The floor of a 3 kg sumo robot closes the chassis, carries a battery box and may bear the robot's whole 30 N if it rides up on an opponent; 300 a year, used indoors. From the floor's centre, x rearward, it seats under two bars 6 mm wide at y ±50, tapped 4-40 at x −71.5, 0 and 71.5, between 3 mm side walls whose inner faces are at y ±53 and which may be cut away locally. A battery door 23.5 x 90.5 mm, centred at (−25, 0), must lie flush in it, with 12 mm square ears centred at (−42.5, −24) and (−7.5, 20), and the box above takes screws at (−7.5, −24) and (−42.5, 20).

Everything here lies in one plane, so I laser-cut the plate from 3 mm polycarbonate, 164 x 105.4 mm. That leaves 0.3 mm to each side wall.

The bar screws are the awkward point. At y 50 they would sit only 2.7 mm from the plate's edge. At each one a 12 mm ear runs out through the wall to y ±56, which makes it 6 mm.

The door's opening follows its outline with 0.3 mm of play all round. It ends at y ±45.6, so the strips left beside it still lie under the bars.

For the 30 N case I count only the 45 mm of plate ahead of the opening at mid-width. Over the 94 mm between the bars it sees 30 × 94 / 4 / 67.5 = 10 MPa, which polycarbonate carries easily.

The part in CadQuery (millimetres):

```python
"""Bottom plate."""

from math import radians, sin
import cadquery as cq

LEFT, RIGHT = -1, 1
SIDES = (LEFT, RIGHT)
SCREW_HOLE = 3.2
AXLE_PITCH = 56
AXLES = {"front": -AXLE_PITCH, "middle": 0, "rear": AXLE_PITCH}
OFFSET = 7
MOTOR_LEAN, LEANS = 30, {"front": -1, "middle": 1, "rear": -1}
MOTOR_XS = {axle: x + LEANS[axle] * OFFSET * sin(radians(MOTOR_LEAN)) for axle, x in AXLES.items()}
SHEET = 3
BAR_W = 6
BAR_Y, CHASSIS_X = 50, -3
LONG_BAR_DECK_HOLES = (-71.5, 0, 71.5)
SIDE_Y = BAR_Y + BAR_W / 2
BOTTOM_L, BOTTOM_W = 164, 2 * SIDE_Y - 0.6
EAR_L, EAR_PLAY = 12, 0.3  # at each bar screw the plate has an ear in a notch of the side wall; EAR_PLAY is the radius at the ear's roots
EDGE_R = 1
BAY_X = (MOTOR_XS["front"] + MOTOR_XS["middle"]) / 2
BOX_BOSS_X = 17.5
BOX_BOSS_YS = (-24, 20)
DOOR_SCREWS = [(side * BOX_BOSS_X, y) for side, y in zip(SIDES, BOX_BOSS_YS)]
BOX_SCREWS = [(-x, y) for x, y in DOOR_SCREWS]
DOOR_W, DOOR_L, DOOR_R, DOOR_PLAY = 23.5, 90.5, 1.5, 0.3


def door(play):
    """The battery door with its two ears; with play, its opening."""
    return (
        cq.Workplane("XY")
        .rect(DOOR_W + 2 * play, DOOR_L + 2 * play)
        .extrude(SHEET)
        .pushPoints(DOOR_SCREWS)
        .rect(EAR_L + 2 * play, EAR_L + 2 * play)
        .extrude(SHEET)
        .edges("|Z")
        .fillet(DOOR_R)
    )


opening = door(DOOR_PLAY).translate((BAY_X - CHASSIS_X, 0, 0))
ears = (
    cq.Workplane("XY")
    .pushPoints([(x, 0) for x in LONG_BAR_DECK_HOLES])
    .rect(EAR_L, 2 * (SIDE_Y + SHEET))
    .extrude(SHEET)
    .edges("|Z")
    .fillet(EDGE_R)
)
plate = (
    cq.Workplane("XY")
    .rect(BOTTOM_L, BOTTOM_W)
    .extrude(SHEET)
    .edges("|Z")
    .fillet(EDGE_R)
    .union(ears)
)
# the roots of the ears
plate = (
    plate.edges("|Z")
    .filter(lambda e: abs(abs(e.Center().y) - BOTTOM_W / 2) < 0.01 and abs(e.Center().x) < BOTTOM_L / 2 - 2 * EDGE_R)
    .fillet(EAR_PLAY)
)

screws = [(x, side * BAR_Y) for x in LONG_BAR_DECK_HOLES for side in SIDES]
screws += [(BAY_X - CHASSIS_X + x, y) for x, y in BOX_SCREWS]
screw_holes = cq.Workplane("XY").pushPoints(screws).circle(SCREW_HOLE / 2).extrude(SHEET)

result = plate.cut(opening).cut(screw_holes)
```
